The pinion sits on the motor of a robot's elbow and drives two planet gears of a cycloidal reducer. Distances are from the motor's mounting face into the reducer.

The motor's shaft is 14 mm across from 3 to 22, with a 5 × 5 × 14 key, which stands 2 out of the shaft in a keyway 2.3 deep, and an M4 thread in its end. Its shoulder, at 3, is 20 across; the motor's fixed pilot ends level with it, round a 21 mm hole. The planets have 42 teeth of module 1, profile shift -0.4, on opposite sides at 28 mm centres, and lie from 40 to 48. A grease seal, 25 × 37 × 7, runs on the pinion from 5 to 12. The pinion goes in through a 29 mm hole. At its tip the recess is 20.8 across and ends at 57; the screw's head and washer need 5 of that.

Peak torque is 4.2 N m, at 4,400 rpm in grease. We need 1,500 a year.

Centres of 28 mm with 42-tooth planets leave 2 × 28 - 42 = 14 teeth. That few would be undercut, so the profile is shifted by +0.4, which matches the planets. The teeth run from 40 to 49, a little past them.

Each planet takes half of 4.2 / 0.007 = 600 N, and their side forces cancel. The speed asks for hard flanks and a tough core: 16MnCr5, hobbed and case-hardened.

The 25 mm hub is both the seal's track and the socket for the shaft, and is ground with the bore after hardening. A neck of 11.8, below the tooth roots, gives the hob room. The hub begins as a cone from 20 across, which clears the hob and leads the seal's lip on.

A 3 mm groove at the bore's floor lets wheel and keyway run out and leaves 2.7 of wall. An M4 screw through the tip draws the pinion onto the shaft's shoulder. The motor's fixed pilot is level with that shoulder, so a plain end face on the hub would rub on it, with no gap, from 21 to 24 across. Outside 20 mm that face is therefore set back by 0.5. With its chamfer the hub is then full size up to 4 from the motor, still past the seal, which ends at 5.

The model, in CadQuery:

```python
"""Elbow pinion. Here z = 0 is the reducer's output face and the motor's mounting face is at z = 102, so a distance from the motor is 102 - z."""

import math
import cadquery as cq

CLEARANCE = {3: 3.4, 4: 4.5, 5: 5.5, 6: 6.6, 8: 9, 10: 11, 12: 13.5, 14: 15.5, 16: 18}  # ISO 273
LEAD_IN = 0.5


def even(count, first=0):
    return [first + k * 360 / count for k in range(count)]


def polar(radius, angle):
    return radius * math.cos(math.radians(angle)), radius * math.sin(math.radians(angle))


class Motor:
    """AC servo motor: the flange's face at z = 0, the shaft toward -z."""
    shaft_d = 14
    shoulder = 3
    shaft_end = 22
    end_screw = 4
    key = (5, 14, 3, 2.3)  # DIN 6885: width, length, depth in the shaft, depth in the hub
    bearing = (20, 42, 12)  # bore, outside, width


ELBOW_MOTOR = Motor()


class Cycloid:
    """Two-stage cycloidal reducer: heights from the carrier's output face toward the motor."""
    motor = ELBOW_MOTOR
    motor_face = 102
    gears = (54, 62)
    module = 1
    teeth = (14, 42)  # pinion, planet
    seal = (25, 37, 7)  # DIN 3760 on the pinion's hub: bore, outside, width
    hub_cone = 3.5  # length of the cone at the hub's lower edge


THIRD = Cycloid()  # RV-20E size, J3
PINION_SHIFT = 0.4
BACKLASH = 0.1
PINION_FLOOR = 4
PINION_SETBACK = 0.5  # outside the shaft's shoulder, which is as wide as its bearing's bore, the hub's end face stays so far off the motor's fixed pilot
PINION_RELIEF_W, PINION_RELIEF_R = 3, 0.5  # a groove low in the pinion's bore, where the keyway and the ground seat run out
PINION_CONE_D = 20  # the hub rises from this diameter as a cone, which clears the hob and leads the seal's lip on


def stepped(outside, inside, edge=LEAD_IN, drilled_d=0):
    """A turned profile from rows (diameter, from, to), both lists rising, with its outer corners chamfered, but for those of a drilled hole."""
    corners = [(d / 2, h) for d, *span in outside for h in span] + [(d / 2, h) for d, *span in inside for h in span][::-1]
    profile = []
    for before, here, after in zip(corners[-1:] + corners, corners, corners[1:] + corners[:1]):
        corner = cq.Vector(*here)
        back, on = cq.Vector(*before) - corner, cq.Vector(*after) - corner
        size = min(edge, round(0.4 * min(back.Length, on.Length), 1))
        if 2 * here[0] > drilled_d and on.cross(back).z > 0 and size:
            profile += [(corner + way.normalized() * size).toTuple()[:2] for way in (back, on)]
        else:
            profile.append(here)
    return profile


def tooth_flank(module, teeth, shift, play):
    """(radius, half angle in degrees) up one flank of a 20 degree involute tooth, from root to tip; the root lies inside the base circle."""
    pressure, pitch_r = math.radians(20), module * teeth / 2
    base_r, root_r, tip_r = pitch_r * math.cos(pressure), pitch_r - module * (1.25 - shift), pitch_r + module * (1 + shift)
    at_base = (module * (math.pi / 2 + 2 * shift * math.tan(pressure)) - play) / (2 * pitch_r) + math.tan(pressure) - pressure
    radii = [root_r] + [base_r + (tip_r - base_r) * share for share in (0, 0.4, 1)]
    rolls = [math.acos(min(1, base_r / radius)) for radius in radii]
    return [(radius, math.degrees(at_base - math.tan(roll) + roll)) for radius, roll in zip(radii, rolls)]


def gear_outline(module, teeth, shift):
    """A spur gear with a tooth on +x."""
    flank = tooth_flank(module, teeth, shift, BACKLASH)
    sketch = cq.Workplane("XY")
    for k, angle in enumerate(even(teeth)):
        rising, falling = ([polar(radius, angle + side * half) for radius, half in flank] for side in (-1, 1))
        sketch = sketch.lineTo(*rising[0]) if k else sketch.moveTo(*rising[0])
        sketch = (
            sketch.lineTo(*rising[1])
            .threePointArc(rising[2], rising[3])
            .lineTo(*falling[3])
            .threePointArc(falling[2], falling[1])
            .lineTo(*falling[0])
        )
    return sketch.close()


def pinion_levels(unit):
    """Where a pinion's teeth begin and end, the floor of its bore, and the face that bears on the motor shaft's shoulder."""
    return unit.gears[0] - 1, unit.gears[1], unit.motor_face - unit.motor.shaft_end - 1, unit.motor_face - unit.motor.shoulder


def pinion_blank(unit):
    first, last, floor, top = pinion_levels(unit)
    flank, shoulder = tooth_flank(unit.module, unit.teeth[0], PINION_SHIFT, BACKLASH), floor - PINION_FLOOR
    return stepped([(2 * flank[-1][0], first, last), (2 * flank[0][0] - 0.5, last, shoulder), (PINION_CONE_D, shoulder), (unit.seal[0], shoulder + unit.hub_cone, top - PINION_SETBACK),
                    (unit.motor.bearing[0], top - PINION_SETBACK, top)],
                   [(CLEARANCE[unit.motor.end_screw], first, floor), (unit.motor.shaft_d, floor, top)], drilled_d=CLEARANCE[unit.motor.end_screw])


unit = THIRD
motor = unit.motor

first, last, floor, top = pinion_levels(unit)
teeth = gear_outline(unit.module, unit.teeth[0], PINION_SHIFT).extrude(last - first)
gaps = cq.Workplane("XY").circle(unit.seal[0] / 2).extrude(last - first).cut(teeth).translate((0, 0, first))

relief = (
    cq.Workplane("XY", origin=(0, 0, floor))
    .circle((motor.shaft_d + 2 * motor.key[3] + 1) / 2)
    .extrude(PINION_RELIEF_W)
    .edges("%CIRCLE")
    .fillet(PINION_RELIEF_R)
)

seat = floor + PINION_RELIEF_W
keyway = cq.Workplane("XY", origin=(0, 0, seat)).box(
    motor.shaft_d / 2 + motor.key[3], motor.key[0], top - seat, centered=(False, True, False)
)

gear = (
    cq.Workplane("XZ")
    .polyline(pinion_blank(unit))
    .close()
    .revolve(360, (0, 0, 0), (0, 1, 0))
    .cut(gaps)
    .cut(relief)
    .cut(keyway)
)

result = gear
```
